- Top or bottom member of a fence gate leaf; 40 a year.
- Between: two upright 40 x 40 mm slotted stiles, 864 mm apart face to face. Their slots are 8.4 mm wide at the mouth and 20 mm wide behind a 4.5 mm lip, and take M8 button heads. A key reaches each head through a hole in the stile.
- Holds: a mesh panel whose 8 mm edge strip laps 12 mm into the frame all round.
- Must lie flush with the stiles on both faces.
- Load: 300 N from someone leaning on its middle.
- Indoors, wiped down, handled daily.

The rail has to hold the mesh without clips, so the groove must be part of its section. An extruded profile gives that over the whole length; a plain tube would need strips screwed on. I use 6063-T6, 40 x 40 mm, with a slot on each side, 8.4 mm wide and 12.5 mm deep. The mesh edge drops in with 0.5 mm to spare below it.

The profile is sawn square at 864 mm. Its 6.8 mm core is the tapping size for M8, so each end only needs a thread, 20 mm deep. A button screw goes in there, and its head slides down the stile's slot and is tightened through the key hole. No bracket shows or catches a sleeve.

Leaning gives 300 x 864 / 4 = 65 N m, about 12 MPa in this section. Stiffness and strength are ample, and the size follows from lying flush. Anodising keeps it clean to the touch.

The part in build123d (millimetres):

```python
"""Rail 864."""

from functools import cache
from build123d import *

MIDDLE = [(0, 0)]
PROFILE, SLOT, SLOT_LIP, SLOT_DEPTH, CORE_D, KEY_HOLE = 40, 8.4, 4.5, 12.5, 6.8, 7  # slot 8, with room for the mesh's edge strip of 8
GATE_SPAN = 960
PIVOT_IN = 28
GATE_LIGHT = GATE_SPAN - 2 * PIVOT_IN - PROFILE
WAYS = {"+X": (1, 0, 0), "-X": (-1, 0, 0), "+Y": (0, 1, 0), "-Y": (0, -1, 0), "+Z": (0, 0, 1), "-Z": (0, 0, -1)}


def face_at(side, level, spot=(0, 0)):
    u, v = spot
    origin = {"X": (level, u, v), "Y": (u, level, v), "Z": (u, v, level)}[side[1]]
    return Plane(origin, (0, 1, 0) if side[1] == "X" else (1, 0, 0), WAYS[side])


def polygon_of(points):
    return Face(Wire.make_polygon(points))


def prism(outline, start, end, axis="Z", mode=Mode.ADD):
    """Extrudes an outline between two levels of an axis."""
    plane, way = {"X": (Plane.YZ, 1), "Y": (Plane.XZ, -1), "Z": (Plane.XY, 1)}[axis]
    extrude(plane.offset(way * start) * outline, end - start, dir=WAYS["+" + axis], mode=mode)


def revolved(profile):
    return Solid.revolve(Plane.XZ * polygon_of(profile), 360, Axis.Z)


def sleeve(bore, *steps):
    """A turned profile from its bore and its outer steps (diameter, from, to)."""
    return [(bore / 2, steps[0][1]), *((d / 2, z) for d, low, high in steps for z in (low, high)), (bore / 2, steps[-1][2])]


def sink(side, level, spots, profile):
    tool = revolved(profile)
    add([face_at(side, level, spot) * tool for spot in spots], mode=Mode.SUBTRACT)


def drill(side, level, spots, d, depth):
    sink(side, level, spots, sleeve(0, (d, -depth, 0)))


@cache
def slotted_section():
    """Profile 40 x 40, slot 8."""
    lip, floor = PROFILE / 2 - SLOT_LIP, PROFILE / 2 - SLOT_DEPTH
    half = [(floor, -5), (lip - 3, -10), (lip, -10), (lip, -SLOT / 2), (PROFILE, -SLOT / 2)]
    with BuildSketch() as section:
        RectangleRounded(PROFILE, PROFILE, 2)
        with PolarLocations(0, 4):
            Polygon(*half, *[(x, -y) for x, y in half[::-1]], align=None, mode=Mode.SUBTRACT)
        with GridLocations(30, 30, 2, 2):
            Rectangle(6, 6, mode=Mode.SUBTRACT)
        Circle(CORE_D / 2, mode=Mode.SUBTRACT)
    return section.face()


length = GATE_LIGHT
cross_holes = ()
d = KEY_HOLE

with BuildPart() as profile:
    prism(slotted_section(), 0, length)
    drill("+Z", length, MIDDLE, 8, 20)
    drill("-Z", 0, MIDDLE, 8, 20)
    for side, z in cross_holes:
        drill(side, PROFILE / 2, [(0, z)], d, PROFILE)

result = profile.part
```
